This part joins a crane's sloping leg to its castor. The leg is a 101.6 mm square tube, cut square and welded on, leaning 27 degrees towards the crane's middle; its axis meets the castor's mounting face 12 mm outboard of the swivel axis. The castor has a horizontal top plate, 114 x 159 mm, held from below by four M12 screws at 85.7 x 133.4 mm that reach 12.5 mm beyond it. The load is 18 kN, acting up to 60 mm off the swivel axis. Rain and coating gases must be able to leave the leg. Make 2,000 a year.

A wedge with a flange under it is a natural casting, and 2,000 a year repay a pattern. It is cast steel, so the leg can be welded on after preheating.

The foot plate is 122 x 170 mm and 14 thick, enough to tap M12 for the full 12.5 mm of screw. A 9 mm plinth lifts the leg's lowest edge to 23 mm, which keeps the weld off the threads. The seat is tilted 27 degrees, so the leg needs only a square cut, and its edge has a 3 mm bevel for the weld.

Three notches in the seat stay unwelded and vent the tube. A tapered well, 78 x 66 mm at the sole, runs right through. The castor's plate covers it, so a groove 10 wide and 3 deep leads water out along the sole. The well alone wouldn't drain the leg fully: inside the leg's 6.35 mm wall the seat's low side is 25.9 mm above the sole, but the well's rim there is at 29.1 mm, which would keep a puddle 3 mm deep against the weld. So a channel 20 mm wide runs from that low corner to the well, with a level floor 25 mm above the sole. It stops at the tube's bore, to leave the seat whole under the leg's wall, and its sides have the well's 2 degrees of draft. Outer walls have at least 1 degree of draft. Sole, groove and threads are milled in one set-up.

The model, in FreeCAD:

```python
"""Shoe."""

import FreeCAD as App
import Part
from FreeCAD import Vector
from math import cos, radians, tan

LEG = 101.6
LEG_WALL = 6.35
LEG_ANGLE = 27
COS, TAN = (f(radians(LEG_ANGLE)) for f in (cos, tan))
FOOT_W, FOOT_L, PLINTH_W, PLINTH_H, SHOE_R = 122, 170, 103, 9, 5
FOOT_T = 14  # thick enough to tap for the castor's screws
VENT_L, TOE_VENT_L, VENT_DEPTH, VENT_FLARE = 50, 40, 6, 30
SHOE_DRAFT, SHOE_FILLET, WELD_BEVEL = 1, 3, 3  # for the sand mould and the weld
WELL, WELL_Y, WELL_DRAFT, DRAIN_W, DRAIN_DEPTH = (78, 66, 10), -11, 2, 10, 3  # the leg drains through its shoe
CHANNEL_W, CHANNEL_Z = 20, 25  # its floor is below the low side of the leg's bore
X_AXIS, Z_AXIS = Vector(1, 0, 0), Vector(0, 0, 1)
SEAT = App.Placement(Vector(0, 0, FOOT_T + PLINTH_H), App.Rotation(X_AXIS, LEG_ANGLE)) * App.Placement(
    Vector(0, 0, LEG / 2 * TAN), App.Rotation()
)
CASTOR_GRID = (85.7, 133.4)
SCREW_D = 12


def drafted_box(width, length, height, draft):
    """Centred on the origin, rising from z = 0 and narrowing by the draft."""
    x, y, inset = width / 2, length / 2, height * tan(radians(draft))
    box = Part.makeWedge(-x, 0, -y, -y + inset, -x + inset, x, height, y, y - inset, x - inset)
    box.rotate(Vector(0, 0, 0), X_AXIS, 90)
    return box


def rounded_rectangle(width, length, radius, z):
    w, l = width / 2, length / 2
    x, y = w - radius, l - radius
    return Part.Wire([
        Part.makeCircle(radius, Vector(x, y, z), Z_AXIS, 0, 90),
        Part.makeLine(Vector(x, l, z), Vector(-x, l, z)),
        Part.makeCircle(radius, Vector(-x, y, z), Z_AXIS, 90, 180),
        Part.makeLine(Vector(-w, y, z), Vector(-w, -y, z)),
        Part.makeCircle(radius, Vector(-x, -y, z), Z_AXIS, 180, 270),
        Part.makeLine(Vector(-x, -l, z), Vector(x, -l, z)),
        Part.makeCircle(radius, Vector(x, -y, z), Z_AXIS, 270, 360),
        Part.makeLine(Vector(w, -y, z), Vector(w, y, z)),
    ])


def drafted_pad(width, length, radius, height, draft):
    """A drafted box with rounded corners."""
    inset = height * tan(radians(draft))
    bottom = rounded_rectangle(width, length, radius, 0)
    top = rounded_rectangle(width - 2 * inset, length - 2 * inset, radius - inset, height)
    return Part.makeLoft([bottom, top], True, True)


def on_seat(edge):
    return abs(SEAT.inverse().multVec(edge.CenterOfMass).z) < 0.01


def on_foot(edge):
    return abs(edge.CenterOfMass.z - FOOT_T) < 0.01


def shoe_casting(stock=0):
    """With stock on its sole. The notches in the seat stay unwelded, and vent the leg."""
    plinth = drafted_box(PLINTH_W, LEG / COS, LEG, SHOE_DRAFT)
    plinth.translate(Vector(0, 0, FOOT_T))
    under_leg = Part.makeBox(2 * LEG, 2 * LEG, 2 * LEG, Vector(-LEG, -1.5 * LEG, -2 * LEG))
    under_leg.Placement = SEAT
    casting = plinth.common(under_leg).Solids[0]
    casting = casting.makeFillet(SHOE_R, [e for e in casting.Edges if not on_foot(e) and not on_seat(e)])
    casting = casting.makeChamfer(WELD_BEVEL, [e for e in casting.Edges if on_seat(e)])

    foot = drafted_pad(FOOT_W, FOOT_L, SHOE_R, stock + FOOT_T, SHOE_DRAFT)
    foot.translate(Vector(0, 0, -stock))
    casting = foot.fuse(casting).removeSplitter()
    plinth_edges = [
        e
        for e in casting.Edges
        if on_foot(e)
        and abs(e.CenterOfMass.x) < PLINTH_W / 2 + 1
        and abs(e.CenterOfMass.y) < LEG / COS / 2 + 1
    ]
    casting = casting.makeFillet(SHOE_FILLET, plinth_edges)

    well = drafted_pad(*WELL, LEG, -WELL_DRAFT)
    well.translate(Vector(0, WELL_Y, -stock))
    casting = casting.cut(well)
    bore_y = SEAT.multVec(Vector(0, LEG_WALL - LEG / 2, 0)).y  # the channel stops here, clear of the leg's wall
    channel = drafted_box(CHANNEL_W, WELL_Y - bore_y, LEG, -WELL_DRAFT)
    channel.translate(Vector(0, (WELL_Y + bore_y) / 2, CHANNEL_Z))
    casting = casting.cut(channel)
    for y, size in (0, (2 * LEG, VENT_L)), (LEG / 2, (TOE_VENT_L, LEG / 2)):
        vent = drafted_box(*size, VENT_DEPTH, VENT_FLARE)
        down = App.Placement(Vector(0, y, 0), App.Rotation(X_AXIS, 180))
        vent.Placement = SEAT * down * vent.Placement
        casting = casting.cut(vent)
    return casting


shoe = shoe_casting()
shoe = shoe.cut(Part.makeBox(DRAIN_W, FOOT_L, DRAIN_DEPTH, Vector(-DRAIN_W / 2, -FOOT_L, 0)))
for x in (-CASTOR_GRID[0] / 2, CASTOR_GRID[0] / 2):
    for y in (-CASTOR_GRID[1] / 2, CASTOR_GRID[1] / 2):
        shoe = shoe.cut(Part.makeCylinder(SCREW_D / 2, LEG, Vector(x, y, 0)))  # tapped M12

result = shoe
Part.show(result)
```
